- Gathers the light of a toy drone's headlight and makes the lamp look bright by day.
- Datum: front face of the lamp pod, on the lamp's axis; depths run rearward.
- Pod: a round pocket 4.75 mm across and 1.9 mm deep, with a slight lead-in. In its floor is a hole of 3.5 mm.
- LED: 3 mm, flat top with a chamfered edge, its face 2.1 mm deep. It is loose in its hole and must not be touched.
- Must not stand out of the pod.
- Glued in from the front; no load but its own weight.
- Two to a craft, 400,000 a year.

The job is a bright cone in a very small pocket. I mould a ring in ABS, which plates well, and coat it with bright chrome. A polished pin in the cavity forms the cone, so the mirror comes straight from the mould.

Outside it is moulded 4.65 mm across, 0.1 mm less than the pocket. The copper, nickel and chrome add about 0.03 mm a side, so plated it is 4.71 mm, which leaves a thin gap for glue. A ring moulded only 0.04 mm under the pocket would come out at 4.77 mm and not go in. A chamfer at the rear helps it in. Its length of 1.6 mm, or 1.66 mm plated, keeps the mouth 0.24 mm inside the pod, and its back stops on the pocket's floor, 0.2 mm ahead of the LED.

The bore is 2.5 mm, about as wide as the flat of the LED. From it the cone opens to 4.0 mm over the last 0.9 mm, at 40 degrees to the axis. A ray that arrives at 60 degrees leaves at 2 x 40 − 60 = 20 degrees. The rim left at the mouth is 0.32 mm wide.

The model, in CadQuery:

```python
"""Reflector."""

import cadquery as cq

REFLECTOR_D, REFLECTOR_L, REFLECTOR_BORE = 4.75, 1.6, 2.5


def make_reflector():
    """From its seat toward its mouth."""
    bore, outer = REFLECTOR_BORE / 2, REFLECTOR_D / 2 - 0.05  # as moulded; the plating adds 0.03 a side
    return (
        cq.Workplane("XZ")
        .polyline([
            (bore, 0),
            (outer - 0.2, 0),
            (outer, 0.3),
            (outer, REFLECTOR_L),
            (outer - 0.32, REFLECTOR_L),
            (bore, REFLECTOR_L - 0.9),
        ])
        .close()
        .revolve(360, (0, 0, 0), (0, 1, 0))
    )


result = make_reflector()
```
